Workshops connect a battery row at its end terminals, which carry up to 118 V. Each terminal is reached through a hatch in a plastic lid, and this part closes the hatch. Datum: the hatch's middle, on the lid's top.
- Hatch: 27 x 21 mm, in a lid 1.5 mm thick. In the middle of each long side is a notch 6.4 mm wide; the two notches measure 24 mm across. At one terminal in four, whose cable leaves sideways under the lid, the lid's edge cuts off the hatch's cable end 12.2 mm from the middle.
- Terminal: the nut stays at least 4.5 mm below the lid's top.
- Cable: on most terminals it rises through the hatch in a sleeve of 8.4 mm diameter, 6.5 mm from the middle along the hatch's length. It may stand 2.7 mm nearer the middle. The cable is already bolted on when the hatch is closed.
- With the cable in place, a 12 mm test finger must not reach the terminal.
- Goes on and off by hand, and can't slide.
- Flame-retardant; -30 to 50 °C.
- 800,000 a year.

The cable is already there when the cap goes on, so a closed hole would have to be threaded over it. Instead a slot runs in from one end and passes over the sleeve from the side. It is 9 mm wide: 0.6 mm more than the sleeve, and too narrow for a 12 mm finger. It runs just past the middle, which covers the cable's 2.7 mm of shift.

The cap is a shallow box of 30 x 27 x 6 mm with 1.5 mm walls, and overlaps the hatch on all sides. Where the lid's edge cuts the hatch off, the cap's end stands 2.8 mm over it. Two latches, 6 mm wide, hang from its top into the hatch's notches, so it can't slide. Their barbs catch 0.5 mm under the lid.

Hanging from the top gives each latch 7 mm to bend over, down to its barb's edge. Its strain is 1.5 x 1.25 x 0.5 / 7² = 1.9 %, which PP takes again and again. The openings round the latches are 8.6 mm wide, also finger-safe.

The cap comes off with a plain pull. Barbs with flat upper faces would lock under the lid, and a pinch couldn't free them either: the latches stand 1.6 mm behind the cap's sides, in openings that a finger can't enter. So those faces slope at 30° to the direction of pull, which makes them 1 mm high. Bending a latch by 0.5 mm takes 3 x 1500 x 0.98 x 0.5 / 7³ = 6.4 N; with a friction of 0.3 the slope makes that 7 N of pull, or 14 N for both. On the cap's sides, with their 1° of draft and the same friction, this takes a pinch of 14 / 2 / (0.3 - 0.02) = 25 N, which two fingers give with ease.

It is injection moulded in flame-retardant PP; core and cavity form the latches without slides.

CAD program (build123d, mm):

```python
"""Terminal cap."""

import math
from itertools import pairwise
from build123d import *

SIDES = (-1, 1)
DRAFT = 1
FINE_DRAFT = 0.5
WALL = 2
THIN_WALL = 1.5
THIN_ROOT = 0.5
BARB = 0.5
LOOP_W = 8.6
CUT = Mode.SUBTRACT
FLOAT = 2.7  # how much nearer the hatch's middle the cable may stand
LUG_SLOT = 9
TERMINAL_CAP, TERMINAL_CAP_AT = (30, 27, 6), 4.5  # size along x, y and z; its middle, from the terminal's stud toward the cable
CAP_EDGE = 2.3
CAP_LATCH_W = 6
CAP_LATCH_TIP = -4.5
BARB_SLOPE = 30  # from the direction of pull to a barb's upper face, so that a pull frees the cap
LUG_OFFSET = 11
SLEEVE_D = 8.4


def spans(points):
    """The straights and arcs of a closed outline of corners (u, v) or (u, v, radius): control points and weights."""
    corners = []
    for before, here, after in zip([points[-1], *points], points, [*points[1:], points[0]]):
        p = Vector(here[:2])
        a, b = (Vector(before[:2]) - p).normalized(), (Vector(after[:2]) - p).normalized()
        half = math.radians(a.get_angle(b)) / 2
        back = here[2] / math.tan(half) if len(here) > 2 else 0
        corners.append(([p + a * back, p, p + b * back], [1, math.sin(half), 1], back))
    out = []
    for (arc, weights, back), (following, _, _) in pairwise([*corners, corners[0]]):
        out += [(arc, weights)] * bool(back) + [([arc[2], following[0]], [1, 1])]
    return out


def curve(controls, plane=Plane.XY):
    p = [plane.from_local_coords(c) for c in controls]
    return Edge.make_line(*p) if len(p) == 2 else Edge.make_tangent_arc(p[0], p[1] - p[0], p[2])


def clockwise(points):
    return sum(a[0] * b[1] - a[1] * b[0] for a, b in pairwise([*points, points[0]])) < 0


def outline(points, plane=Plane.XY):
    """A sketch through corners (u, v) or (u, v, radius), facing as its plane does."""
    return Face(Wire([curve(controls, plane) for controls, _ in spans(points[::-1] if clockwise(points) else points)]))


def box(u0, u1, v0, v1, radius=0):
    return [(u, v, radius) if radius else (u, v) for u, v in ((u0, v0), (u1, v0), (u1, v1), (u0, v1))]


def about(u, v, width, length, radius=0):
    return box(u - width / 2, u + width / 2, v - length / 2, v + length / 2, radius)


def beside(path, distance):
    """The path moved to its right, its bends concentric."""
    ways = [(Vector(b[:2]) - Vector(a[:2])).normalized() for a, b in pairwise(path)]
    out = []
    for point, a, b in zip(path, [ways[0], *ways], [*ways, ways[-1]]):
        p = Vector(point[:2]) + Vector(a.Y + b.Y, -a.X - b.X) * (distance / (1 + a.dot(b)))
        out.append((p.X, p.Y, *(r + distance * math.copysign(1, a.cross(b).Z) for r in point[2:])))
    return out


def inset(points, distance):
    """A closed outline moved inward."""
    return beside([points[-1], *points, points[0]], distance if clockwise(points) else -distance)[1:-1]


def at_z(z):
    return Plane.XY.offset(z)


def circles(plane, places, diameter):
    with BuildSketch(plane) as sketch:
        with Locations(*[p[:2] for p in places]):
            Circle(diameter / 2)
    return sketch.sketch


def pocket(plan, plane, depth, taper, root):
    """The room of a drafted pocket, with a radius round its floor."""
    with BuildPart() as room:
        extrude(outline(plan, plane), depth, taper=taper)
        fillet(room.faces().sort_by(Axis(plane.origin, plane.z_dir * depth))[-1].edges(), root)
    return room.part


def inside_corners(part):
    """Its sharp hollow edges."""
    first, corners = {}, []
    for face in part.faces():
        for edge in face.edges():
            normal = face.normal_at(edge @ 0.5)
            if first.setdefault(edge, normal).cross(normal).dot(edge % 0.5) > 0.2:
                corners.append(edge)
    return corners


def terminal_slot():
    """It goes over the cable's sleeve from the side, and is narrower than a finger."""
    width, _, height = TERMINAL_CAP
    plan = box(LUG_OFFSET - TERMINAL_CAP_AT - SLEEVE_D / 2 - FLOAT, width, -LUG_SLOT / 2, LUG_SLOT / 2, 4)
    with BuildPart() as slot:
        extrude(outline(plan, at_z(height)), -height, taper=FINE_DRAFT)
    return slot.part


def cap_body(width, length, height, wall=0):
    return pocket(inset(about(0, 0, width, length, 3), wall), Plane.XY, height - wall, DRAFT, CAP_EDGE - wall)


def cap_latch(length):
    """How far the face of a cap's latch stands from its middle."""
    return length / 2 - THIN_WALL - 0.1


def latch_windows(length, height):
    """A latch hangs in each."""
    with BuildPart() as windows:
        extrude([outline(box(-LOOP_W / 2, LOOP_W / 2, s * (cap_latch(length) - WALL), s * length), at_z(height)) for s in SIDES], -height, taper=DRAFT)
    return windows.solids()


def make_cap(width, length, height, cables=(), grip=WALL):
    """A terminal cap. In a notch in each long side a latch hangs from its top, and snaps under a wall of this grip."""
    face = cap_latch(length)
    back, barb = face - WALL, face + 0.1 + BARB
    drop = (barb - face) / math.tan(math.radians(BARB_SLOPE))
    latch = [(back - 1, height), (face - 0.2, height, 1), (face, -grip), (barb, -grip - drop), (face - 0.4, CAP_LATCH_TIP),
             (face - 1, CAP_LATCH_TIP), (face - 1.4, height - THIN_WALL, THIN_ROOT), (back - 1, height - THIN_WALL)]
    with BuildPart() as cap:
        add(cap_body(width, length, height))
        if cables:
            extrude(circles(at_z(height - 1), cables, SLEEVE_D + 3.4), 5, taper=DRAFT)
            fillet(inside_corners(cap.part), THIN_ROOT)
            extrude(circles(at_z(height + 4), cables, SLEEVE_D + 0.7), -4 - THIN_WALL, taper=DRAFT, mode=CUT)
        add(cap_body(width, length, height, THIN_WALL), mode=CUT)
        add(latch_windows(length, height), mode=CUT)
        for s in SIDES:
            extrude(outline([(s * y, *rest) for y, *rest in latch], Plane.YZ), CAP_LATCH_W / 2, both=True)
    return cap.part


with BuildPart() as cap:
    add(make_cap(*TERMINAL_CAP, grip=THIN_WALL))
    add(terminal_slot(), mode=CUT)

result = cap.part
```
